- 3,000 a year: the short bone of a gripper finger, which carries the fingertip and joins two links.
- Datum: inner link's pin, x outward, y up. Outer link's pin at x 17.9, y −6.5. Both are 5 mm, in bushes 7 across and 4 long, including a 1 mm flange.
- Both links hold it in pockets 16.2 wide. Pin loads: 680 N inner, 740 N outer.
- Fingertip: sits at y 6.5, from x −5.5 to 12.1, 14 wide; M4 screw at x 6.4, two 2.5 mm dowels at x 9.8, ±4.6 across. The screw pulls 1.55 kN.
- A coil spring round the outer pin, 10.9 across and 7.7 wide, pushes up with one leg 5.45 above that pin.
- After 45° of curl it must stop on a flat ledge of the outer link, 5 mm from the outer pin and up to 8 mm along from it, with 8 N m.

Two 1 mm flanges and 0.1 mm of play a side leave 14 mm of the 16.2 mm pockets, so the part is a 14 mm plate, milled from 7075-T6 and anodised black. Both bores and the fingertip's seat belong to one piece, which keeps the pad's angle true.

The spring takes an 8 mm slot at the outer pin. That leaves two 3 mm cheeks, exactly the length of a bush barrel without its flange. The slot's roof lies 5.45 mm above the pin, where the spring's leg lifts.

For the curl stop I grow a heel beside the outer pin. Its flat lies 5 mm from the pin's axis and lands square on the ledge. It reaches 8 mm along, because 8 N m already makes 1 kN there and a shorter heel would press harder.

The M4 thread is 9.1 mm deep, over two diameters, between the inner bore and the slot.

The part in CadQuery (millimetres):

```python
"""Phalanx."""

import math
import cadquery as cq


def polar(length, angle):
    return cq.Vector(length * math.cos(math.radians(angle)), length * math.sin(math.radians(angle)))


def heading(way):
    return math.degrees(math.atan2(way.y, way.x))


def elbow(start, first, end, second):
    """Where two bars from start and end meet, to the right of the line between them."""
    span = (end - start).Length
    return start + polar(first, heading(end - start) - math.degrees(math.acos((first**2 + span**2 - second**2) / (2 * first * span))))


LIGHT_PRESS = 0.02
LEAD_IN = 0.3
PITCH = {2: 0.4, 2.5: 0.45, 3: 0.5, 4: 0.7}
OPENING, PAD_OFFSET = 85, 7.4  # the pad's face lies this far inside D
LONG_BAR, SHORT_BAR, SHORT_SLOPE = 57.15, 19.05, -20
CRANK_L, OUTER_L = 31.75, 47.5
WRAP_BACK = 17  # the inner link gives way by this angle before the curl stop meets
TOE_IN = 0.8  # on the parallel stop each pad leans in further than the bushes' play splays it, so the tips meet first
E = cq.Vector(12.7, 61.4)
INNER_ANGLE = math.degrees(math.acos((OPENING / 2 + PAD_OFFSET - E.x) / LONG_BAR))
A = E + polar(SHORT_BAR, SHORT_SLOPE)
D = E + polar(LONG_BAR, INNER_ANGLE)
EYE = polar(SHORT_BAR, SHORT_SLOPE)  # C on the phalanx
C = D + polar(SHORT_BAR, SHORT_SLOPE + TOE_IN)
B = elbow(A, CRANK_L, C, OUTER_L)
OUTER_ANGLE = heading(C - B)
D_WRAPPED = E + polar(LONG_BAR, INNER_ANGLE - WRAP_BACK)
C_WRAPPED = elbow(B, OUTER_L, D_WRAPPED, SHORT_BAR)
B_OPENS = OUTER_ANGLE - heading(C_WRAPPED - B)
CURL = heading(C_WRAPPED - D_WRAPPED) - heading(C - D) + B_OPENS  # of the phalanx on the outer link
SHORT_BUSH_5 = (5, 7, 4, 11, 1, 0.19)
LEDGE_Y = -5
PHALANX_T, PHALANX_R, SEAT_Y, SEAT_BACK, NECK_R = 14, 5.5, 6.5, 12.1, 5.2
HEEL_R, HEEL_REACH, HEEL_ROOT = 1, 8, 3.6  # the curl stop: a flat that lands on the outer link's ledge with 8 N m
SPRING_SLOT_W, SPRING_SLOT_X, SPRING_SLOT_R, SPRING_WINDOW_X, SPRING_WINDOW_R = 8, 9.3, 2.6, 13.4, 1.6
TIP_SCREW_X = 6.4
TIP_THREAD = 9.1
TIP_DOWELS, TIP_DOWEL_D, TIP_DOWEL_HOLE = [(9.8, -4.6), (9.8, 4.6)], 2.5, 3.5
WIRE_D = 0.9
COIL_D = 10
SPRING_ROOF = EYE.y + (COIL_D + WIRE_D) / 2


def wrap(*nodes):
    """An outline, anticlockwise through (point, radius): round a circle there, or for a negative radius a corner there that is rounded."""
    points, radii = [cq.Vector(p) for p, _ in nodes], [max(r, 0) for _, r in nodes]
    runs = []
    for k in range(len(nodes)):
        p, q, r, s = points[k - 1], points[k], radii[k - 1], radii[k]
        out = heading(q - p) - math.degrees(math.acos((r - s) / (q - p).Length))
        runs.append([p + polar(r, out), q + polar(s, out), out + 90])
    for k, (_, r) in enumerate(nodes):
        before, after = runs[k], runs[(k + 1) % len(nodes)]
        if r < 0:
            cut = -r * abs(math.tan(math.radians(after[2] - before[2]) / 2))
            before[1], after[0] = before[1] - polar(cut, before[2]), after[0] + polar(cut, after[2])
    outline = cq.Workplane("XY").moveTo(runs[0][0].x, runs[0][0].y)
    for k, (_, end, _) in enumerate(runs):
        outline = outline.lineTo(end.x, end.y)
        if nodes[k][1]:
            after = runs[(k + 1) % len(nodes)][0]
            outline = outline.tangentArcPoint((after.x, after.y), relative=False)
    return outline.close()


def drilled_depth(size, depth):
    return depth + 2 * PITCH[size]


def phalanx_outline():
    eye, web = EYE, OUTER_ANGLE - TOE_IN - 90 - CURL  # the way to the outer link's web at full curl
    heel = eye + polar(-LEDGE_Y - HEEL_R, web) + polar(HEEL_REACH, web - 90)
    instep = eye + polar(-LEDGE_Y, web) + polar(HEEL_ROOT, web - 90)
    under = eye + polar(PHALANX_R, SHORT_SLOPE - 90) + polar(-HEEL_ROOT, SHORT_SLOPE)
    neck = (SEAT_BACK, PHALANX_R / math.cos(math.radians(SHORT_SLOPE)) + SEAT_BACK * math.tan(math.radians(SHORT_SLOPE)))
    return wrap(((0, 0), PHALANX_R), (under, -2.6), (heel, HEEL_R), (instep, -2.6), (eye, PHALANX_R), (neck, -NECK_R), ((SEAT_BACK, SEAT_Y), 0), ((-PHALANX_R, SEAT_Y), 0))


seat = cq.Workplane(cq.Plane(origin=(0, SEAT_Y, 0), xDir=(1, 0, 0), normal=(0, 1, 0)))
phalanx = (
    phalanx_outline()
    .pushPoints([(0, 0), (EYE.x, EYE.y)])
    .circle(SHORT_BUSH_5[1] / 2)
    .extrude(PHALANX_T / 2, both=True)
    .faces("|Z")
    .edges()
    .chamfer(LEAD_IN)
)
for start, corner, roof in ((SPRING_SLOT_X, SPRING_SLOT_R, SPRING_ROOF), (SPRING_WINDOW_X, SPRING_WINDOW_R, SEAT_Y)):  # the spring's slot and its window
    phalanx = phalanx.cut(
        cq.Workplane("XZ", origin=(start, roof, 0))
        .box(SHORT_BAR, SPRING_SLOT_W, 2 * SHORT_BAR, centered=(False, True, False))
        .edges("|Y")
        .fillet(corner)
    )
phalanx = (
    phalanx.copyWorkplane(seat)
    .pushPoints([(TIP_SCREW_X, 0)])
    .hole(4, TIP_THREAD)
    .pushPoints([(TIP_SCREW_X, 0)])
    .hole(4 - PITCH[4], drilled_depth(4, TIP_THREAD))
    .pushPoints(TIP_DOWELS)
    .hole(TIP_DOWEL_D - LIGHT_PRESS, TIP_DOWEL_HOLE)
)

result = phalanx
```
